The bolted cover of our oil-filled transformer must stay tight for decades, and I need the seal under it.

The tank's opening is 3,130 × 870 mm inside, with a flat steel rim all round. On the rim lies a frame of steel stops, 8 mm thick, measuring 3,256 × 996 mm inside with square corners and centred on the opening. Seventy-six M16 bolts pass through the stops and pull the cover down on them, metal to metal. The seal therefore always works in an 8 mm gap, whatever the bolts' torque, and has the land between opening and stops to itself.

It meets mineral oil at up to 100 °C on one side and weather down to −20 °C on the other. Pressure under the cover can reach 55 kPa, including about 10 kPa of oil head, before the relief valve on the cover opens. Yearly need: 100.

NBR withstands hot mineral oil, and a flat ring can be cut from sheet without a mould, which suits 100 a year. I cut it as one closed ring, 3,246 × 986 mm outside, so there is no joint to leak. It fits on a sheet one metre wide.

The rubber is 10 mm thick and the stops close it to 8 mm, a squeeze of 20%.

The band is 30 mm wide. Rubber keeps its volume, so when squeezed it spreads to about 30 × 10/8 = 37.5 mm, or nearly 4 mm a side. The outer edge starts 5 mm inside the stops, which leaves room for that and still puts steel close behind the rubber if pressure pushes it outward.

The inner edge lies 28 mm outside the opening. Corner radii are 20 mm inside and 50 mm outside, which keeps the band 30 mm wide round the bend.

The model, in CadQuery:

```python
"""Cover gasket."""

import cadquery as cq

TANK_X0 = -1395
TANK_X1 = 1735
TANK_Y = 435
RIM_GASKET_T = 10
RIM_GASKET_W = 30
RIM_GASKET_IN = 28


def make_cover_gasket():
    length, width = TANK_X1 - TANK_X0 + 2 * RIM_GASKET_IN, 2 * (TANK_Y + RIM_GASKET_IN)
    opening = (
        cq.Workplane("XY")
        .rect(length, width)
        .extrude(RIM_GASKET_T)
        .edges("|Z")
        .fillet(20)
    )
    return (
        cq.Workplane("XY")
        .rect(length + 2 * RIM_GASKET_W, width + 2 * RIM_GASKET_W)
        .extrude(RIM_GASKET_T)
        .edges("|Z")
        .fillet(20 + RIM_GASKET_W)
        .cut(opening)
    )


result = make_cover_gasket()
```
